This piece gives an underwater vehicle its lift high up: at least 2.5 L of displacement, at 50 m depth. We need 30 a year.

Datum: the axis of a vertical duct, 85 mm across, and the flat top of the float below. Neighbours:
- side plates 250 mm apart
- a clear tube, 120 mm across, lying athwart, axis 138 mm ahead and 12 mm below the datum
- a second duct, 85 mm across, lying athwart, axis 130 mm aft and 13 mm above
- a cover with its roof 72 mm up. Its pocket runs from 101 mm ahead to 159 mm aft with 10 mm corners. Along each side a skirt 20 mm wide hangs down to 44 mm.

The piece is lowered in when both ducts are in place. The tube comes later, from the side. Nothing may press on the tube. Water must drain.

Lift is worth most at the top, so the block fills nearly all the room and displaces about 2.9 L. Rigid closed-cell foam keeps its volume at depth, in a grade rated for 50 m, and is milled without tooling.

The body is 43.5 mm high and passes under the skirts. A narrower pad, 209 mm wide, rises into the pocket to 71.5 mm. At the full 72 mm it would have no play under the roof, and foam milled a little too high would hold the cover up. The 0.5 mm left there is the same as under the skirts and costs only 0.02 L.

The vertical duct locates the block: its hole is 86 mm, 0.5 mm clear all round. The gaps at the two lying tubes are wider, so that they don't guide. There is 1.5 mm round the lying duct and 3 mm round the clear tube, which must stay free.

A plain round hole for the lying duct would lock the block out. Below that duct's axis the foam is therefore cut straight down, and aft of the axis only the pad remains, so the block drops over the duct from above.

CAD program (CadQuery, mm):

```python
"""Upper float."""

import cadquery as cq

WIDTH = 280
PLATE = 15
SPAN = WIDTH - 2 * PLATE
TUBE_Y, TUBE_Z = -128, 218
HEAVE_Y = 10
SWAY_Y, SWAY_Z = 140, 243
COVER_Z = 274
COVER_ROOF = 28
SKIRT = 20
POCKET_FRONT, POCKET_REAR, POCKET_CORNER = -91 - HEAVE_Y, 169 - HEAVE_Y, 10
FLOAT_PLAY, FLOAT_BORE, FLOAT_TO_TUBE, FLOAT_TO_DUCT = 0.5, 86, 63, 44
FLOAT_WIDTH = SPAN - 2 * FLOAT_PLAY
UPPER_Z = 230
DUCT_Y = SWAY_Y - HEAVE_Y
UPPER_HEIGHT, UPPER_WING = COVER_Z + COVER_ROOF - FLOAT_PLAY - UPPER_Z, COVER_Z - FLOAT_PLAY - UPPER_Z
PAD_WIDTH, PAD_FRONT, PAD_REAR = FLOAT_WIDTH - 2 * SKIRT, POCKET_FRONT + 1, POCKET_REAR - 1

duct_z = SWAY_Z - UPPER_Z

pad = (
    cq.Workplane("XY", origin=(0, PAD_FRONT, UPPER_WING))
    .box(PAD_WIDTH, PAD_REAR - PAD_FRONT, UPPER_HEIGHT - UPPER_WING, centered=(True, False, False))
    .edges("|Z")
    .fillet(POCKET_CORNER)
)
tube = (
    cq.Workplane("YZ")
    .center(TUBE_Y - HEAVE_Y, TUBE_Z - UPPER_Z)
    .circle(FLOAT_TO_TUBE)
    .extrude(SPAN / 2, both=True)
)
duct = (
    cq.Workplane("YZ")
    .center(DUCT_Y, duct_z)
    .circle(FLOAT_TO_DUCT)
    .extrude(SPAN / 2, both=True)
)
duct_entry = cq.Workplane("XY", origin=(0, DUCT_Y - FLOAT_TO_DUCT, 0)).box(
    SPAN, FLOAT_TO_DUCT, duct_z, centered=(True, False, False)
)
bore = cq.Workplane("XY").circle(FLOAT_BORE / 2).extrude(UPPER_HEIGHT)

block = (
    cq.Workplane("XY", origin=(0, PAD_FRONT, 0))
    .box(FLOAT_WIDTH, DUCT_Y - PAD_FRONT, UPPER_WING, centered=(True, False, False))
    .union(pad)
    .cut(tube)
    .cut(duct)
    .cut(duct_entry)
    .cut(bore)
)

result = block
```
